On a reducer's crankshaft, a caged roller set must be kept from drifting off the end of its eccentric. This part stops it.

1. The shaft offers a 30 mm collar, 1 mm high, with a 0.4 mm fillet at its foot. The eccentric behind it is 42 mm across and 2.2 mm off the shaft's axis.
2. A taper bearing's inner ring, bore 25 mm, is pressed on next and clamps the part.
3. The cage is 45 mm inside and 59 mm outside, centred on the eccentric. It turns more slowly than the shaft and rubs lightly.
4. The disc around the rollers has a 62 mm bore, also centred on the eccentric. The part must not touch the disc.
5. A fixed wall stands 3 mm from the eccentric's end face.
6. Yearly need: 12,000, running in grease.

The eccentric's offset fixes the outside diameter. The cage's inner edge reaches 22.5 + 2.2 = 24.7 mm from the shaft's axis, and the disc's bore comes as near as 31 − 2.2 = 28.8 mm. At 54 mm across, and with 0.4 mm of play on the collar, the washer covers the cage by at least 1.9 mm and clears the disc by 1.4 mm.

The bore is 30.8 mm, which centres the washer within 0.4 mm. Square edges would clear the collar's fillet only with the washer dead central: 0.1 mm off, the edge would ride 0.013 mm up the fillet, and the bearing ring would clamp the washer askew. So both edges of the bore have a 0.5 mm chamfer at 45°, which clears the 0.4 mm fillet even where the bore touches the collar, and the washer fits either way up. It is 2 mm thick: higher than the collar, so the bearing ring clamps it, and 1 mm short of the wall.

It is stamped from C45, hardened because the cage rubs on it, and ground on both faces because it also sets where the bearing sits.

The part in FreeCAD (millimetres):

```python
"""Thrust washer."""

import FreeCAD as App
import Part
from FreeCAD import Vector

WASHER_D = 54
WASHER_T = 2
COLLAR_D = 30  # the shaft's collar, which centres the washer
COLLAR_FILLET = 0.4
WASHER_ID = COLLAR_D + 2 * COLLAR_FILLET
BORE_CHAMFER = 0.5  # clears the fillet even where the bore touches the collar
inside = WASHER_ID
outside = WASHER_D
thickness = WASHER_T

ring = Part.makeCylinder(outside / 2, thickness)
ring = ring.cut(Part.makeCylinder(inside / 2, thickness + 2, Vector(0, 0, -1)))
circles = [e for e in ring.Edges if isinstance(e.Curve, Part.Circle)]
bore_edges = sorted(circles, key=lambda e: e.Curve.Radius)[:2]  # both edges of the bore
ring = ring.makeChamfer(BORE_CHAMFER, bore_edges)

result = ring
Part.show(result)
```
